- For pulling open and pushing shut the side-hinged door of a wafer dryer, with a gloved hand.
- Seat: the door's flat plastic face. Datum: a vertical line 35 mm from the door's free edge, with two M5 threads on it, 56 mm apart and 13 mm deep.
- Room: toward the hinge, other screws begin 20 mm from this line. Past the free edge, the cabinet's front begins 4 mm beyond the door and lies 6 mm lower than its face.
- Load: the door moves with less than 20 N. Operators will also tug at it while it is locked.
- Cleanroom use: wet gloves, frequent wiping, no rust and no sharp edges.
- One per machine, 150 a year.

Fingers come from the door's free edge, so the handle is a Z-shaped strip open to that side. A foot lies on the door, a riser lifts the grip 24 mm off it, and the grip reaches 20 mm outward and ends level with the door's edge. It is 90 mm long, enough for four fingers. Both screws stay uncovered, so a key reaches them straight from the front.

The part is laser-cut from 2.28 mm 304 sheet and folded twice, then polished. It has no welds or hollows to hold dirt, and the corners have a 5 mm radius. The edges along both faces are rounded to 0.5 mm all round before the strip is folded, as square ones would be too sharp for a gloved hand that tugs.

The foot is weakest across its two 5.5 mm holes, where 79 mm of width gives a section modulus of 68 mm³. A 20 N pull at the grip's tip makes 20 × 35 / 68 = 10 MPa. A tug of 200 N on the locked door would make about 100 MPa, half of what 304 takes before it bends for good.

CAD program (CadQuery, mm):

```python
"""Handle."""

import cadquery as cq

GA13 = 2.28
CLEAR = {3: 3.4, 4: 4.5, 5: 5.5, 6: 6.6, 8: 9}
HANDLE_SCREW_Y = 28

# inside and outside bend radii
r = GA13
R = r + GA13

result = (
    cq.Workplane("XZ")
    .moveTo(-10, 0)
    .lineTo(15 - R, 0)
    .tangentArcPoint((R, R))
    .lineTo(15, 24 - r)
    .tangentArcPoint((r, r))
    .lineTo(35, 24)
    .lineTo(35, 24 + GA13)
    .lineTo(15 + r, 24 + GA13)
    .tangentArcPoint((-R, -R))
    .lineTo(15 - GA13, R)
    .tangentArcPoint((-r, -r))
    .lineTo(-10, GA13)
    .close()
    .extrude(45, both=True)
    # round the free corners of both flanges
    .edges("|Z and (<X or >X)")
    .fillet(5)
    # round the edges along both faces; from the ends the fillet follows each outline all round
    .edges("|Y and (<X or >X)")
    .fillet(0.5)
    # screw holes
    .copyWorkplane(cq.Workplane("XY"))
    .pushPoints([(0, s * HANDLE_SCREW_Y) for s in (-1, 1)])
    .circle(CLEAR[5] / 2)
    .cutBlind(GA13)
)
```
